Wanted: the right-handed propeller of a small ducted thruster. Seen from behind, it turns clockwise to push toward the nose; it also runs in reverse.

Datum: the motor rotor's rear end face, z toward the nose.

- Rotor: 35 mm diameter, 20.5 mm long, turning about its fixed core. The end face has two M3 threads at 9.5 mm radius and, at right angles to them, two 5 mm water vents at the same radius.
- The fixed motor base, 40 mm in diameter, begins at z 22. Its arms reach back to z 17 near the duct.
- Duct bore 78 mm. Its tail cone begins at z -6, its vanes at -7.
- Motor: 0.35 N m at 3,500 rpm. Thrust wanted: about 38 N.
- Sea water with sand and weed.
- Four per vehicle, 120 a year.

At 3,500 rpm a pitch of 70 mm moves 0.070 x 58.3 = 4.1 m/s. I estimate that this gives the wanted thrust at about 0.32 N m, just inside the motor's rating; a tank test must confirm it.

The hub is a cup that slips over the rotor with 0.25 mm play. It is 40 mm outside, flush with the motor base, and stops 1 mm short of it. Its 3 mm end wall takes two M3 screws and repeats the two vents, so water still flows through the motor.

Three blades reach 38 mm radius, 1 mm from the duct. Their chord grows outward to about 30 mm, and both edges are round, because the propeller works in either direction. At the hub a blade is about 22 x 2.2 mm. A third of 38 N, 10 mm out, gives 127 / (22 x 2.2²/6) = 7 MPa.

PA12 powder printing makes the twisted blades without a mould, and a broken propeller is cheap to replace.

CAD program (CadQuery, mm):

```python
"""Right propeller. z runs toward the nose; the rotor's rear end face, the brief's datum, lies at z = -4.5."""

import math
import cadquery as cq

SIDES = (1, -1)
CLEAR = {2: 2.4, 2.2: 2.6, 2.9: 3.4, 3: 3.4, 4: 4.5, 4.2: 4.5, 5: 5.5, 8: 9}  # clearance holes
DUCT_HALF = 23
HUB_R = 20
BASE_Z = 17.5
ROTOR_R = 17.5
ROTOR_END = -4.5
PROP_R, PROP_PITCH, PROP_Z, PROP_WALL, PROP_SCREW_R, BLADES = 38, 70, 4, 3, 9.5, 3
BLADE_ROWS = [(14, 19, 2.4), (27, 26, 2.0), (39, 30, 1.6)]  # radius, chord, thickness
PROP_HOLES = [(s * PROP_SCREW_R, 0) for s in SIDES]
VENT_HOLES = [(0, s * PROP_SCREW_R) for s in SIDES]
hand = 1

sections = [
    cq.Workplane("YZ", origin=(r, 0, PROP_Z))
    .slot2D(chord, t, hand * math.degrees(math.atan(PROP_PITCH / (2 * math.pi * r))))
    .val()
    for r, chord, t in BLADE_ROWS
]
blade = cq.Workplane(obj=cq.Solid.makeLoft(sections)).intersect(
    cq.Workplane("XY").circle(PROP_R).extrude(DUCT_HALF, both=True)
)

prop = (
    cq.Workplane("XY", origin=(0, 0, ROTOR_END - PROP_WALL))
    .circle(HUB_R)
    .extrude(BASE_Z - 1 - ROTOR_END + PROP_WALL)
)
for i in range(BLADES):
    prop = prop.union(blade.rotate((0, 0, 0), (0, 0, 1), i * 360 / BLADES))
prop = prop.cut(
    cq.Workplane("XY", origin=(0, 0, ROTOR_END)).circle(ROTOR_R + 0.25).extrude(2 * DUCT_HALF)
)
prop = prop.faces("<Z").workplane(origin=(0, 0, 0)).pushPoints(PROP_HOLES).hole(CLEAR[3])
prop = prop.faces("<Z").workplane(origin=(0, 0, 0)).pushPoints(VENT_HOLES).hole(5)

result = prop
```
